- First link of a toy dinosaur's swinging tail, between body and second link.
- Datum: the front pivot's upright axis, with x backward, and heights above the floor.
- Front: the body's fork has a gap from height 9.4 to 23.4 and a 3 mm steel pin. In the gap, 4.2 to 6 mm ahead of the pin, a 2 mm wide rib hangs down to height 18.6. It must let the link in one way up only.
- The body's rear corners, at x 3.5 and 11 mm to each side at height 27, should stop the link at 15° each way.
- Rear: the next link turns on a headed 3 mm pin at x 31, which runs from height 7 up to 25.6, with a fine knurl next to the head that stands 0.1 mm over its diameter. Its eye is 7.8 mm across, from height 9.6 to 23.2. Its front face, 6 mm behind that pin, must also stop at 15°.
- Load: 20 N upward at the tail's tip, at x 168.5.
- 200,000 a year.

The lift at the tip decides the front end: 20 N × 168.5 mm = 3.4 N m. I fill the fork's gap with an eye 13.6 mm tall, on a tongue just as tall and 4 mm wide. The tongue's stress is 3,370 / (4 × 13.6² / 6) = 27 MPa. Polycarbonate takes that with about half its yield to spare.

A nose on the eye reaches 5.5 mm forward, with its top at height 18. It passes under the rib, and an upside-down link would strike it.

The front face starts 5.6 mm behind the pin at height 18 and leans back to 6.3 mm at height 27, so it meets the body's corners there at 15°. At the rear, corners 3.5 mm behind the pin and 10 mm out do the same for the next link.

The rear fork's lower hole is only 0.02 mm under the pin and 0.12 mm under the crests of its knurl, as tightly stressed polycarbonate crazes; the upper one is a sliding fit. The body is cored from below to side walls of 1.2 mm at the lower edge and 1.8 mm at height 18, under a 1.6 mm roof, with a spine down the middle. The round boss on each side and the raised strip on top add 0.8 mm where they stand.

CAD program (build123d, mm):

```python
"""Tail link 1."""

import math
from build123d import *

WALL = 1.6
DRAFT = 1
BOSS_DRAFT = 0.6
SIDE = Plane.XZ  # its height runs out of the left side
SEAM_Z = 27  # height of the seam round the body, where its rear corners are
PLAN = [(-14, 0), (-9.5, -16), (14.5, -31), (42, -32), (43, -35), (100, -35), (128, -11)]  # the left half of the body's seam, (x, y), where the front pivot lies at x 124.5
TAIL_MID = 18
TAIL_SWING = 15
TAIL_OVERHANG = 3.5
LINK_END_DRAFT = 4
LINKS = [  # pitch, half width, top at the front and at the back, bottom, diameter of the side boss
    (31, 10, 36.5, 32, 3.5, 14),
    (28, 9, 31.5, 27.5, 3, 13),
    (25.5, 8, 28, 25.5, 3, 11.5),
    (20.5, 7, 26, 26, 6, 11),
]
LINK_RIDGES = {0: (8, 25), 1: (7.5, 27), 3: (13.5, 23.2)}  # the raised strip on a link's top, from and to
LINK_NOTCHES = [(20, 11, 3.5), (18.5, 11, 3.5), (17.5, 11, 3.5), (15.5, 6, 0.8)]  # in the lower edges: middle, length, height
FORK_Z, FORK_GAP, FORK_R, FORK_DEPTH = 7, (9.4, 23.4), 4.6, 4.5  # underside, the gap between the lugs, their radius, and the room ahead of the pin
TAIL_PIN_D = 3
EYE_D, EYE_Z, TONGUE_W = 7.8, (FORK_GAP[0] + 0.2, FORK_GAP[1] - 0.2), 4
TAIL_KEY = (5.5, TAIL_MID + 0.6)  # the first eye's nose fits under the rib in the body's fork one way up only: its reach, and the rib's underside
PRESS = 0.04  # a shaft is this much larger than its bore; the crests of a knurl stand 0.1 over the shaft's diameter


def inset(outline, by):
    """The outline moved inward, its corners mitred; by may give each side its own distance."""
    sides = list(zip(outline, [*outline[1:], outline[0]]))
    turn = math.copysign(1, sum(a[0] * b[1] - b[0] * a[1] for a, b in sides))
    normals = [Vector(a[1] - b[1], b[0] - a[0]).normalized() * turn for a, b in sides]
    steps = by if isinstance(by, list) else [by] * len(sides)
    corners = []
    for k, (x, y) in enumerate(outline):
        m, n, a, b = normals[k - 1], normals[k], steps[k - 1], steps[k]
        sine = m.cross(n).Z
        corners.append((x + (a * n.Y - b * m.Y) / sine, y + (b * m.X - a * n.X) / sine) if abs(sine) > 1e-6 else (x + a * m.X, y + a * m.Y))
    return corners


def lean(height, angle=DRAFT):
    return abs(height) * math.tan(math.radians(angle))


def oblong(x0, x1, y0, y1):
    return [(x0, y0), (x1, y0), (x1, y1), (x0, y1)]


def both_sides(half):
    """A whole outline from its half on one side of y = 0."""
    return [*half, *((x, -y) for x, y in reversed(half) if y)]


def ring(outline, height, plane=Plane.XY):
    return [plane.from_local_coords((u, v, height)) for u, v in outline]


def skinned(*rings):
    """A flat-faced solid through rings of corners."""
    faces = [rings[0], rings[-1]]
    for low, high in zip(rings, rings[1:]):
        faces += [(low[k - 1], low[k], high[k], high[k - 1]) for k in range(len(low))]
    return Solid(Shell([Face(Wire.make_polygon(corners)) for corners in faces]))


def prism(outline, start, end, plane=Plane.XY, draft=DRAFT):
    """The outline extruded from one height to another, narrowing by the draft."""
    return skinned(ring(outline, start, plane), ring(inset(outline, lean(end - start, draft)), end, plane))


def pin(at, d, start, end, plane=Plane.XY, draft=BOSS_DRAFT):
    """A round boss or hole of diameter d at its start, narrowing by the draft."""
    seat = Plane(plane.from_local_coords((*at, start)), x_dir=plane.x_dir, z_dir=plane.z_dir * math.copysign(1, end - start))
    if not draft:
        return Solid.make_cylinder(d / 2, abs(end - start), seat)
    return Solid.make_cone(d / 2, d / 2 - lean(end - start, draft), abs(end - start), seat)


def cut(*tools):
    add(list(tools), mode=Mode.SUBTRACT)


def slab(outline, start, end, bevel, plane=SIDE):
    """A drafted plate with a bevel round its top."""
    shoulder = end - math.copysign(bevel, end - start)
    return skinned(ring(outline, start, plane), ring(inset(outline, lean(shoulder - start)), shoulder, plane), ring(inset(outline, bevel + lean(end - start)), end, plane))


def turned(profile, plane=Plane.XY):
    """A profile of (radius, height) revolved about the plane's normal."""
    return Solid.revolve(Face(Wire.make_polygon([plane.from_local_coords((r, 0, h)) for r, h in profile])), 360, Axis(plane.origin, plane.z_dir))


def with_mirror(shape):
    return [shape, shape.mirror(Plane.XZ)]


def link_front(half_ahead):
    """How far behind its pivot a link begins, so that the rear corners of the one ahead stop it."""
    return TAIL_OVERHANG * math.cos(math.radians(TAIL_SWING)) + half_ahead * math.sin(math.radians(TAIL_SWING)) + 0.03


def fork_holes(x, top):
    """A fork's holes: the pin's fine knurl is pressed into the lower lug, lightly, as polycarbonate crazes; and its tip slides into the upper one."""
    return [bore(TAIL_PIN_D - PRESS / 2, FORK_Z, FORK_GAP[0] + 0.5).moved(Pos(x, 0, 0)), pin((x, 0), TAIL_PIN_D + 0.1, FORK_GAP[1] - 0.1, top, draft=0)]


def fork_room(k, reach=FORK_R + 1):
    """The room in the back of a link, from its bulkhead and the lower lug up to a level ceiling."""
    pitch, half, _, top_back, _, _ = LINKS[k]
    ceiling, w = max(top_back - WALL - 1, FORK_GAP[1]), half - 1.8
    corner = 2.8 if ceiling > FORK_GAP[1] else 1.6
    window = [(-w, FORK_GAP[0]), (w, FORK_GAP[0]), (w, ceiling - corner), (w - corner, ceiling), (corner - w, ceiling), (-w, ceiling - corner)]
    return prism(window, pitch - FORK_DEPTH, pitch + reach, Plane.YZ, -BOSS_DRAFT)


def eye(reach):
    """A link's tongue and the eye that turns on the pin ahead."""
    r, hole, (low, high) = EYE_D / 2, TAIL_PIN_D / 2 + 0.08, EYE_Z
    tube = turned([(hole + 0.4, low), (r - 0.4, low), (r - 0.1, low + 0.3), (r, TAIL_MID), (r - 0.1, high - 0.3), (r - 0.4, high), (hole + 0.05, high), (hole, TAIL_MID), (hole + 0.08, low + 0.3)])
    return [tube, blade(r - 1.4, reach, TONGUE_W)]


def blade(start, end, width):
    """An upright plate as tall as an eye, drafted both ways from the links' parting."""
    plan = oblong(start, end, -width / 2 - 0.1, width / 2 + 0.1)
    return skinned(ring(inset(plan, 0.1), EYE_Z[0]), ring(plan, TAIL_MID), ring(inset(plan, 0.1), EYE_Z[1]))


def bore(d, start, end):
    """A pin's bore with its lead-in at the start."""
    way = math.copysign(0.3, end - start)
    return turned([(0, start), (d / 2 + 0.2, start), (d / 2, start + way), (d / 2, end), (0, end)])


k = 0

pitch, half, top_front, top_back, bottom, boss_d = LINKS[k]
front = link_front(LINKS[k - 1][1]) if k else link_front(-PLAN[-1][1]) - lean(SEAM_Z - TAIL_MID, LINK_END_DRAFT)
back = pitch + TAIL_OVERHANG
middle = (front + back) / 2
slope = Plane((front, 0, top_front), x_dir=(back - front, 0, top_back - top_front), z_dir=(top_front - top_back, 0, back - front))
sides = lambda out: skinned(*(ring(oblong(front + lean(z - TAIL_MID, LINK_END_DRAFT), back - lean(z - TAIL_MID, LINK_END_DRAFT), -w, w), z) for z in (bottom, TAIL_MID, top_front + 1) for w in [half + out - lean(z - TAIL_MID, 1.5)]))
section = lambda w, z: [(-w, -40), (w, -40), (w, z - 3.5), (w - 3.5, z), (3.5 - w, z), (-w, z - 3.5)]
along = Plane(slope.origin, x_dir=(0, 1, 0), z_dir=(back - front, 0, top_back - top_front))
(x, length, height), ridge, lug = LINK_NOTCHES[k], min(half - 4, 3.5), min(FORK_R - 0.6, half - 3.6)
upper_lug = prism(both_sides([(pitch - FORK_DEPTH - 0.5, -lug), (pitch + 2, -lug), (pitch + FORK_R - 0.5, -1.8)]), FORK_GAP[1], top_front, draft=BOSS_DRAFT)
with BuildPart() as link:
    add(sides(0) & prism(section(half + 0.2, 0), -10, 45, along, 0))
    add(with_mirror(sides(0.8) & pin((middle, TAIL_MID), boss_d + 0.6, half - 1, half + 1, SIDE, 15)))
    if k in LINK_RIDGES:
        add(slab(oblong(LINK_RIDGES[k][0] - front, LINK_RIDGES[k][1] - front, -ridge, ridge), -0.5, 0.8, 0.4, slope))
    roof = prism(section(half - 0.9, -WALL), -10, 45, along, 0)
    cut(*with_mirror(prism(oblong(front + 2.4, pitch - FORK_DEPTH - WALL, 1.1, half - 1.6), bottom - 1, top_front, draft=BOSS_DRAFT) & roof))  # a spine stays between
    cut(prism(oblong(front + 2.4, back + 5, 1.6 - half, half - 1.6), bottom - 1, FORK_Z, draft=BOSS_DRAFT))
    cut(prism([(x - length / 2, bottom - 1), (x + length / 2, bottom - 1), (x + length / 2 - 1.5, bottom + height), (x - length / 2 + 1.5, bottom + height)], -half - 1, half + 1, SIDE, 0))
    add(pin((pitch, 0), 2 * FORK_R, FORK_GAP[0], FORK_Z))
    cut(fork_room(k))
    add(upper_lug & prism(section(half + 0.1, 0), -10, 45, along, 0))
    cut(*fork_holes(pitch, top_front + 2))
    add(eye(front + 1.2))
    if not k:
        add(prism(oblong(-TAIL_KEY[0], 0.8 - EYE_D / 2, -1, 1), TAIL_MID, EYE_Z[0]))

result = link.part
```
